This wheel is the third reduction's large gear in a 13.4 g servo, where every tenth of a gram counts. One goes in each of 1,000,000 servos a year.

It is driven by a brass pinion of 8 teeth, module 0.3, 20° pressure angle, shift +0.55, on an axis 5.85 mm away. The reduction is 31:8. With z = 0 at the wheel's underside, that pinion's teeth run from z = -0.4 to 1.8.

The wheel must carry and turn a second brass pinion on its own axis, passing on 0.06 N m at stall. That pinion comes down from above. Its eight teeth (module 0.3, shift +0.5) are turned to 2.55 mm diameter over their lowest 1.7 mm, and its root diameter is 1.95 mm. Its thin bore runs on a pin with 0.03 mm of play and must not be squeezed shut.

Another gear turns below z = -0.4 and one above z = 1.9. Housing walls stand 5.05 mm either side of the axis.

At 0.06 N m the teeth carry 0.06 N m / 4.65 mm = 13 N. The minus shift leaves them 0.42 mm thick at the root, and a load at the tip acts about 0.63 mm above it. One tooth alone then bears 6 x 13 x 0.63 / (1.7 x 0.42²), roughly 160 MPa at the root over a 1.7 mm face. That is a third of the 500 MPa at which 7075-T6 aluminium yields, and it weighs a third of brass.

Thirty-one teeth at module 0.3 with a shift of -0.55 balance the driving pinion's shift, so the centres stay at 5.85 mm. The outside comes to 9.57 mm and clears the walls by about 0.26 mm.

A plain press fit would squeeze the second pinion's bore. I broach eight keyways for its teeth instead. They are 0.58 mm wide at 2.54 mm diameter and narrow by 10° a side toward a 2.1 mm bore that stands clear of the tooth roots. The grip is on the flanks, and the tooth tips only centre the wheel.

The upper face has a 90° countersink to lead the pinion in. The wheel is turned, reamed and broached first, then hobbed on its bore so that the teeth run true.

The part in FreeCAD (millimetres):

```python
"""Wheel C."""

from math import acos, asin, cos, pi, radians, sin, tan
import FreeCAD as App
import Part
from FreeCAD import Vector

PRESSURE_ANGLE = 20
MODULE = 0.3
MESH_4 = (MODULE, 8, 31, 0.5)
MESH_3 = (MODULE, 8, 31, 0.55)  # this wheel and its driving pinion: module, pinion teeth, wheel teeth, shift (plus on the pinion, minus on the wheel)
PINION_ADDENDUM = 1.4  # in modules: the pinions are topped, which keeps a land on their teeth
BACKLASH = 0.015  # off each gear's teeth
C_FACE = 1.7
KEYWAY_D = 2.54
KEYWAY_W = 0.58
KEYWAY_TAPER = 10
WHEEL_BORE = 2.1
LEAD_IN = 0.1


def at(r, angle):
    return Vector(r * cos(angle), r * sin(angle), 0)


def tip_diameter(module, teeth, shift):
    return module * (teeth + 2 * (PINION_ADDENDUM if shift > 0 else 1 + shift))


def gear_sketch(module, teeth, shift):
    """An involute spur gear with a tooth on +x."""
    alpha, pitch_r = radians(PRESSURE_ANGLE), module * teeth / 2
    base_r, tip_r = pitch_r * cos(alpha), tip_diameter(module, teeth, shift) / 2
    root_r = pitch_r - (1.25 - shift) * module
    thickness = module * (pi / 2 + 2 * shift * tan(alpha)) - BACKLASH

    def half(r):
        roll = acos(min(base_r / r, 1))
        return thickness / (2 * pitch_r) + tan(alpha) - alpha - tan(roll) + roll

    foot_r = max(base_r, root_r)
    flank = (foot_r, (foot_r + tip_r) / 2, tip_r)
    step = 2 * pi / teeth
    edges = []
    for k in range(teeth):
        mid = k * step
        right = [at(r, mid - half(r)) for r in flank]
        left = [at(r, mid + half(r)) for r in reversed(flank)]
        root = [at(root_r, mid + a) for a in (half(foot_r), step / 2, step - half(foot_r))]
        if foot_r > root_r:
            edges.append(Part.LineSegment(at(root_r, mid - half(foot_r)), right[0]).toShape())
        edges.append(Part.Arc(*right).toShape())
        edges.append(Part.Arc(right[-1], at(tip_r, mid), left[0]).toShape())
        edges.append(Part.Arc(*left).toShape())
        if foot_r > root_r:
            edges.append(Part.LineSegment(left[-1], root[0]).toShape())
        edges.append(Part.Arc(*root).toShape())
    return Part.Face(Part.Wire(edges))


def keyway_sketch():
    """A wheel's bore, with a keyway for each of its pinion's stub teeth."""
    bore_r, key_r = WHEEL_BORE / 2, KEYWAY_D / 2
    taper = radians(KEYWAY_TAPER)
    # distance from the axis to the line of a keyway's side
    offset = KEYWAY_W / 2 * cos(taper) - key_r * sin(taper)
    inner = taper + asin(offset / bore_r)
    outer = taper + asin(offset / key_r)
    step = 2 * pi / MESH_4[1]
    edges = []
    for k in range(MESH_4[1]):
        mid = k * step
        key = [at(key_r, mid + a) for a in (-outer, 0, outer)]
        bore = [at(bore_r, mid + a) for a in (inner, step / 2, step - inner)]
        edges.append(Part.LineSegment(at(bore_r, mid - inner), key[0]).toShape())
        edges.append(Part.Arc(*key).toShape())
        edges.append(Part.LineSegment(key[-1], bore[0]).toShape())
        edges.append(Part.Arc(*bore).toShape())
    return Part.Face(Part.Wire(edges))


mesh = MESH_3
face = C_FACE

part = gear_sketch(mesh[0], mesh[2], -mesh[3]).extrude(Vector(0, 0, face))

# 90 degree countersink
sink_r = KEYWAY_D / 2 + LEAD_IN
part = part.cut(Part.makeCone(sink_r, 0, sink_r, Vector(0, 0, face), Vector(0, 0, -1)))
part = part.cut(keyway_sketch().extrude(Vector(0, 0, face)))

result = part
Part.show(result)
```
